In a scissor car jack the two lower arms must turn through equal angles, 56 degrees each, about 12 mm pins 40 mm apart. Their walls are only 2 mm thick, so a toothed plate is to be fixed on the outside of each wall, on the same pin; the wall will copy its teeth. On sloping ground the mesh carries 5.2 kN, which at worst falls on one tooth. Between the arm's wall and the foot's wall there is 6.3 mm. The teeth of an arm's two walls lie half a pitch apart, so that one wall's teeth are in full mesh while the other's change over. With two plates to an arm, 400,000 are used a year.

Equal turning on 40 mm centres means a pitch radius of 20 mm on both arms. I choose coarse teeth, ten to the circle, which is module 4. At 36 degrees a pitch, three teeth are enough for a swing of 56 degrees, and the rest of the rim stays plain.

The plate is 6 mm thick. Together with the wall a tooth is 8 mm wide and should yield at about 8.7 kN when loaded near the pitch line, an estimate to be tested; the wall alone would manage a quarter of that. Near the tip the other wall's teeth should share the load. If they don't, the lever is 4.0 mm on a root 6.6 mm thick, and the tooth starts to yield at 355 x 8 x 6.6² / 6 / 4.0, or about 5.2 kN. That leaves no margin, so the test must load a single tooth at its tip too. The same 6 mm leaves 0.3 mm to the foot, so the plates also keep the arm central.

S355 is blanked from strip, which suits stub teeth: 23 mm tip radius, 16.3 mm root radius and 1.5 mm root fillets. Each tooth is 0.3 mm thin at the pitch line for backlash. The back is cut flat 13 mm from the pin, and the hole is 12.3 mm.

The model, in CadQuery:

```python
"""Lower sector."""

from math import acos, cos, hypot, pi, radians, sin, tan
import cadquery as cq

PIN_X = 20  # half the distance between two pins, and the pitch radius of the teeth
HOLE_PLAY = 0.3
LOWER_PIN_D = 12
TEETH = 10
SECTOR_TEETH = 3
PRESSURE_ANGLE, BACKLASH, TIP_R, ROOT_R, TIP_FILLET, ROOT_FILLET = 25, 0.3, 23, 16.3, 1, 1.5  # backlash of each sector
LOWER_SECTOR_T = 6
SECTOR_BACK = 13


def polar(r, angle):
    return r * cos(angle), r * sin(angle)


def tooth():
    """An involute tooth that points along +x."""
    pitch_roll = radians(PRESSURE_ANGLE)
    base_r = PIN_X * cos(pitch_roll)

    def flank(r):
        roll = acos(base_r / r)
        half = pi / (2 * TEETH) - BACKLASH / (2 * PIN_X) + tan(pitch_roll) - pitch_roll - tan(roll) + roll
        return polar(r, half)

    (base_x, base_y), (mid_x, mid_y), (tip_x, tip_y) = flank(base_r), flank(PIN_X), flank(TIP_R)
    return (
        cq.Workplane("XY", origin=(0, 0, -LOWER_SECTOR_T / 2))
        .moveTo(0, -base_y)
        .lineTo(base_x, -base_y)
        .threePointArc((mid_x, -mid_y), (tip_x, -tip_y))
        .lineTo(tip_x, tip_y)
        .threePointArc((mid_x, mid_y), (base_x, base_y))
        .lineTo(0, base_y)
        .close()
        .extrude(LOWER_SECTOR_T)
        .edges("|Z")
        .edges(">X")
        .fillet(TIP_FILLET)
    )


def hub():
    """A hub with its teeth, of which the middle one points along +x."""
    pitch = 360 / TEETH
    body = cq.Workplane("XY", origin=(0, 0, -LOWER_SECTOR_T / 2)).circle(ROOT_R).extrude(LOWER_SECTOR_T)
    for i in range(SECTOR_TEETH):
        angle = (i - (SECTOR_TEETH - 1) / 2) * pitch
        body = body.union(tooth().rotate((0, 0, 0), (0, 0, 1), angle))
    return (
        body.edges("|Z")
        .filter(lambda e: abs(hypot(e.Center().x, e.Center().y) - ROOT_R) < 0.01 and e.Center().x > 0)
        .fillet(ROOT_FILLET)
    )


back = cq.Workplane("XY").box(ROOT_R, 3 * ROOT_R, 2 * LOWER_SECTOR_T).translate((-SECTOR_BACK - ROOT_R / 2, 0, 0))

plate = (
    hub()
    .cut(back)
    .edges("|Z")
    .edges("<X")
    .fillet(LOWER_SECTOR_T / 2)
    .faces(">Z")
    .workplane(origin=(0, 0, 0))
    .hole(LOWER_PIN_D + HOLE_PLAY)
)

result = plate
```
